- Drives a compressor's belt from a 3.7 kW motor at 3,500 rpm; 3,000 a year.
- Datum: the shoulder of the motor's shaft. The shaft end is 28 mm across and 60 mm long, with an 8 x 7 x 40 mm key whose seat lies 10 mm from the axis. The key runs from 16 to 56 mm.
- The belt is A section, 13 x 8 mm; its middle must run 46 mm from the shoulder.
- The driven wheel has a datum diameter of 416.5 mm and should turn at 900 to 940 rpm.
- Grooves follow ISO 4183: 34 degrees for datum diameters up to 118 mm, 38 above.
- Torque is 10 Nm, and about 30 Nm at starting.
- It must not creep along the shaft.

The speeds fix the size: 416.5 x 920 / 3,500 = 109.5 mm datum diameter, so 115 mm outside, with a 34 degree groove 12 mm deep.

I make it a gravity die casting in A356, turned, then broached and tapped. As-cast strength is enough: at starting the key presses with 30 / 0.014 = 2,100 N on about 32 x 3 mm of keyway, or 22 MPa.

The rim is only 20 mm wide, too short for a 40 mm key. The hub therefore runs 20 mm past it towards the motor and 4 mm past it in front, 44 mm in all, and covers the whole key.

The rear part of the hub, 52 mm across, also gives an M6 set screw a place clear of the rim. It bears on the key and stops creep. Over the keyway 8.7 mm of wall remains for its thread.

A ring-shaped recess, cast 10 mm deep into the back, takes out the thick metal between hub and rim.

CAD program (FreeCAD, mm):

```python
"""Motor pulley. z = 0 is the middle of the groove, 46 mm from the shaft's shoulder, and z points away from the motor."""

from math import radians, tan
import FreeCAD as App
import Part
from FreeCAD import Vector

M6 = (6, 1, 5)
DATUM_W = 11
DATUM_DEPTH = 2.75
GROOVE_DEPTH = 12
PULLEY_GROOVE = 34  # its angle under a datum diameter of 118
PULLEY_R, PULLEY_W, PULLEY_NOSE_R, PULLEY_NOSE, PULLEY_HUB_R, PULLEY_HUB, SET_SCREW_Z = 57.5, 20, 20, 14, 26, -30, -20
PULLEY_DISH = [(28, -PULLEY_W / 2), (29, -3), (31, 0), (37, 0), (39, -3), (40, -PULLEY_W / 2)]  # cast recess in the back
MOTOR_SHAFT_D = 28
MOTOR_KEY = (8, 7, 40, 10)
KEY_PLAY = 0.3


def turned(outline):
    """Solid about z from (radius, z) corners."""
    points = [Vector(x, 0, z) for x, z in outline]
    face = Part.Face(Part.makePolygon(points + points[:1]))
    return face.revolve(Vector(0, 0, 0), Vector(0, 0, 1), 360)


def groove_half(depth, angle):
    return DATUM_W / 2 + (DATUM_DEPTH - depth) * tan(radians(angle / 2))


def groove_outline(r, angle):
    top, floor = groove_half(0, angle), groove_half(GROOVE_DEPTH, angle)
    return [(r, -top), (r - GROOVE_DEPTH, -floor), (r - GROOVE_DEPTH, floor), (r, top)]


def keyway_depth(key):
    return key[3] + key[1] + KEY_PLAY


def keyed_bore(diameter, key):
    keyway = Part.makeBox(keyway_depth(key), key[0], 100, Vector(0, -key[0] / 2, -50))
    return Part.makeCylinder(diameter / 2, 100, Vector(0, 0, -50)).fuse(keyway)


w, r = PULLEY_W / 2, PULLEY_R
pulley = turned([(0, PULLEY_HUB), (PULLEY_HUB_R - 1, PULLEY_HUB), (PULLEY_HUB_R, PULLEY_HUB + 1), (PULLEY_HUB_R, -w), *PULLEY_DISH, (r, -w),
                 *groove_outline(r, PULLEY_GROOVE), (r, w - 1), (r - 1, w), (PULLEY_NOSE_R, w), (PULLEY_NOSE_R, PULLEY_NOSE - 1),
                 (PULLEY_NOSE_R - 1, PULLEY_NOSE), (0, PULLEY_NOSE)])
set_screw = Part.makeCylinder(M6[0] / 2, PULLEY_HUB_R + 1, Vector(0, 0, SET_SCREW_Z), Vector(1, 0, 0))

result = pulley.cut(keyed_bore(MOTOR_SHAFT_D, MOTOR_KEY)).cut(set_screw).removeSplitter()
Part.show(result)
```
